A cold aluminium sleeve, 35 mm across, runs level out of a cabinet's insulation and through a hollow plastic arm. It carries cold to a cream outlet, in rooms up to 32 °C. Cover it so that it gains less heat and doesn't sweat inside the arm.

Datum: the front panel's outer face, on the sleeve's axis. The sleeve leaves the insulation 8 mm behind the datum and reaches its seat in the arm 118 mm in front. Panel, backing plate and arm base have a 49 mm hole round it, and must slide off forwards over your part for service. The arm's inner floor lies 33.5 mm below the axis at the datum and rises evenly to 17.5 mm below it at 141 mm. The cover carries no load. We build 1,500 a year.

The cover has to insulate, pass a 49 mm hole and stay above a rising floor. Closed-cell rubber hose does this: it keeps moisture off the metal, and only needs sawing to length and gluing on.

With a 35 mm bore and a 6 mm wall it is 47 mm across, which leaves 1 mm all round in the hole. A thicker wall would soon rub when the front comes off.

The hose is 90 mm long, from the face of the insulation to 82 mm in front of the panel. There the arm's floor is 24.2 mm below the axis and the hose reaches 23.5 mm, so 0.7 mm is left. At full thickness it would touch about 6 mm further on. The hose therefore stops 36 mm short of the seat, and bare metal there would sweat in a warm, humid room. So one turn of closed-cell rubber tape, 2 mm thick, is glued on over this length with its ends butted: at the seat the floor is 20.2 mm below the axis and the tape reaches 19.5 mm, so 0.7 mm is left. The tape keeps moisture off the metal, but insulates less than the hose, and its outside will still sweat in a humid room.

Take the sleeve at 2 °C, the room at 32 °C, rubber of 0.036 W/mK and 9 W/m²K at its surface. The tape's outside is then at 12 °C and sweats above 30% relative humidity; the hose's is at 21 °C and sweats above 52%. So in a humid room at 32 °C tape and hose both miss the brief, and 6 mm up to the seat wouldn't cure it. The brief names no humidity; at 70% the dew point is 25.8 °C, and a 13 mm wall, with its outside at 26.3 °C, just stays dry. That cover is 61 mm across: panel, backing plate and arm base need a 63 mm hole, and the arm 32 mm clear all round the axis as far as the seat. Try it in such a room before the arm is redrawn for good. The brief's hole and floor leave no room for it, so the lead engineer must choose: accept the sweating in humid rooms, or have panel, backing plate, arm base and arm redrawn. The model below has the 6 mm wall and the tape.

The part in CadQuery (millimetres):

```python
"""Arm lagging. z = 0 is its end at the insulation, 8 mm behind the front panel's outer face; z runs forwards along the sleeve."""

import cadquery as cq

SLEEVE_D = 35
LAGGING_WALL, LAGGING_L = 6, 90
TAPE_T, TAPE_L = 2, 36  # from the hose's end to the sleeve's seat in the arm

bore = SLEEVE_D
d = SLEEVE_D + 2 * LAGGING_WALL
height = LAGGING_L

hose = cq.Workplane("XY").circle(d / 2).circle(bore / 2).extrude(height)
# One turn of tape covers the sleeve where the arm's floor leaves no room for the hose
tape = cq.Workplane("XY").workplane(offset=height).circle(bore / 2 + TAPE_T).circle(bore / 2).extrude(TAPE_L)

result = hose.union(tape)
```
